The moving half of a friction pivot, this part carries a drone's hanging spray rod, with the nozzle tip 471 mm below the pivot. Its neighbours, from the pivot axis: above, a fork 6.2 mm wide with an M4 bolt and a head 22 mm across whose rim lies 8 mm over the axis; below, a 12 x 1 mm tube, bore 10, whose top end comes 12.8 mm under the axis. The rod slips at about 0.5 N m and must swing 82° to either side before it stops firmly against the fork's head; it gets knocked on landing and is wet with chemicals, and 400 are made a year.

Most of this piece is round, so it is turned from 6061-T6 bar, and only the tongue is milled.

The tongue is 6 mm thick, 0.2 less than the fork, with a 7 mm radius about the pivot that leaves 5 mm of metal round the 4.1 mm hole.

Below it, a 22 mm flange does two jobs. Its top face, 9.8 mm under the pivot, meets the rim of the fork's head at 82°: 11 sin 82° - 8 cos 82° = 9.8. Its underside, 3 mm lower, is the shoulder for the tube's end.

A 9.9 mm spigot, 20 mm long, is bonded into the tube with 0.1 mm of play for the adhesive, which gives some 620 mm² of joint. In normal use the joint sees little, as the pivot slips at 0.5 / 0.471, about 1 N at the tip; only a knock against the stop, or along the pivot's axis, loads it harder.

The part in build123d (millimetres):

```python
"""Rod knuckle."""

import math
from build123d import *

X = Vector(1, 0, 0)
Z = Vector(0, 0, 1)
LEAD_IN = 0.5
BOND = 0.1  # play of a bonded tube, on the diameter
CLEVIS_D = 22
CLEVIS_EAR = 7
CLEVIS_SHOULDER = 8
ROD_SWING = 82  # degrees to either side, where the flange meets the fork's head
KNUCKLE_TOP = round(CLEVIS_SHOULDER * math.cos(math.radians(ROD_SWING)) - CLEVIS_D / 2 * math.sin(math.radians(ROD_SWING)), 1)
ROD_TONGUE = 6
ROD_FLANGE = 3
ROD_D = 12
ROD_WALL = 1
ROD_TOP = KNUCKLE_TOP - ROD_FLANGE
ROD_SPIGOT_L = 20


def outline(points, plane=Plane.XZ):
    """A closed sketch. A third number in a point is the radius of the arc that leads to it."""
    with BuildSketch(plane) as sketch:
        with BuildLine():
            for a, b in zip(points, [*points[1:], points[0]]):
                RadiusArc(a[:2], b[:2], b[2]) if len(b) > 2 else Line(a[:2], b[:2])
        make_face()
    return sketch.sketch


def place(at, z=Z, x=None):
    return Plane(Vector(*at), x_dir=x, z_dir=z).location


def boss(at, way, d, length, mode=Mode.ADD):
    with Locations(place(at, way)):
        Cylinder(d / 2, length, align=(Align.CENTER, Align.CENTER, Align.MIN), mode=mode)


def drill(at, way, d, depth):
    boss(at, way, d, depth, Mode.SUBTRACT)


def eye(r, z):
    """A lug from height z to a round end about the origin, seen along x."""
    return outline([(r, z), (r, 0), (0, -math.copysign(r, z), math.copysign(r, z)), (-r, 0, math.copysign(r, z)), (-r, z)], Plane.YZ)


SPIGOT_R = (ROD_D - 2 * ROD_WALL - BOND) / 2
ROD_KNUCKLE = [(0, ROD_TOP - ROD_SPIGOT_L), (SPIGOT_R - LEAD_IN, ROD_TOP - ROD_SPIGOT_L), (SPIGOT_R, ROD_TOP - ROD_SPIGOT_L + LEAD_IN), (SPIGOT_R, ROD_TOP),
               (CLEVIS_D / 2, ROD_TOP), (CLEVIS_D / 2, KNUCKLE_TOP)]

with BuildPart() as knuckle:
    revolve(outline([*ROD_KNUCKLE, (0, KNUCKLE_TOP)]), Axis.Z)
    extrude(eye(CLEVIS_EAR, KNUCKLE_TOP), ROD_TONGUE / 2, both=True)
    drill((-CLEVIS_D, 0, 0), X, 4.1, 2 * CLEVIS_D)

result = knuckle.part
```
